Design the cover and bearing carrier for the reducer that bends a welding robot's wrist. Zero is the outer face of the reducer's fixed flange, and outward is positive.

That flange is 79 mm across, has a 46 mm bore, and has six through holes for M4 on a 71 mm circle, which lead on into the casting. Inside, a turning hub 18 mm in diameter ends at −2 mm, a thin turning cup of 42 mm and the fixed teeth round it at −2.4 mm, and a larger turning body within the cup at −3 mm. The input shaft comes out through the middle. It is 10 mm in diameter up to a shoulder at 10 mm, then 8 mm, and runs there in a 688 bearing (8 × 16 × 5 mm). A belt pulley sits on the shaft, and its flange starts at 17 mm.

The belt puts 108 N across the bearing at up to 2,500 rpm. The place is dry, under a cover. Make it for 200 wrists a year.

The bearing has to run true to the reducer, so one turned piece holds both. 6061-T6 is ample for 108 N, and under a cover it needs no coating.

A spigot of 45.96 mm enters the reducer's bore by only 1 mm, which keeps it 1 mm off the turning hub. The flange matches the reducer's 79 mm and is 4 mm thick. Six 4.5 mm holes on the 71 mm circle let the same screws hold cap and reducer.

A nose of 24 mm diameter carries the bearing out towards the belt, which shortens the overhang. It ends at 16.5 mm, 0.5 mm short of the pulley. The bearing is pressed in from the inside, into a 15.99 mm seat, against a shoulder with a 14 mm bore. The shaft's own shoulder stands behind it, so the bearing can't work its way out on either side. Further in, the bore is 17 mm and clears the 10 mm shaft.

The model, in OpenSCAD:

```openscad
// J5 cap: the cover and bearing carrier of the wrist's bending axis. z points outward, and the brief's zero, the outer face of the reducer's flange, lies at z = 62 (CAP_SEAT).

$fn = 96;
eps = 0.01;

PLAY = 0.04;  // of a spigot in its bore
SNUG = 0.01;  // under size (M7), on the seats of outer rings
CLEAR_M4 = 4.5;
SMALL_BEARING = [8, 16, 5];
J5_UNIT_OD = 79;
J5_UNIT_T = 8;
J5_UNIT_PCD = 71;
J5_UNIT_COUNT = 6;
J5_UNIT_BORE = 46;
J5_SEAT = 54;
CAP_SEAT = J5_SEAT + J5_UNIT_T;
HUB_END = 78.5;
CAP_BEARING_Y = 72;
SMALL_SEAT = SMALL_BEARING[1] - SNUG;
SPIGOT = J5_UNIT_BORE - PLAY;
CHAMFER = 0.3;

// Half section: radius, level
J5_CAP = [
    [17 / 2, CAP_SEAT - 1 + CHAMFER],
    [17 / 2 + CHAMFER, CAP_SEAT - 1],
    [SPIGOT / 2 - CHAMFER, CAP_SEAT - 1],
    [SPIGOT / 2, CAP_SEAT - 1 + CHAMFER],
    [SPIGOT / 2, CAP_SEAT],
    [J5_UNIT_OD / 2, CAP_SEAT],
    [J5_UNIT_OD / 2, CAP_SEAT + 4 - CHAMFER],
    [J5_UNIT_OD / 2 - CHAMFER, CAP_SEAT + 4],
    [24 / 2, CAP_SEAT + 4],
    [24 / 2, HUB_END - CHAMFER],
    [24 / 2 - CHAMFER, HUB_END],
    [14 / 2, HUB_END],
    [14 / 2, CAP_BEARING_Y + SMALL_BEARING[2]],
    [SMALL_SEAT / 2, CAP_BEARING_Y + SMALL_BEARING[2]],
    [SMALL_SEAT / 2, CAP_BEARING_Y - 0.5],
    [17 / 2, CAP_BEARING_Y - 1.5]
];

module circle_of(diameter, count, start = 0) {
    for (k = [0 : count - 1])
        rotate([0, 0, start + 360 * k / count])
            translate([diameter / 2, 0, 0])
                children();
}

module screws() {
    circle_of(J5_UNIT_PCD, J5_UNIT_COUNT, 30)
        translate([0, 0, CAP_SEAT - 2])
            cylinder(d = CLEAR_M4, h = 6 + eps);
}

module cap() {
    difference() {
        rotate_extrude() polygon(J5_CAP);
        screws();
    }
}

cap();
```
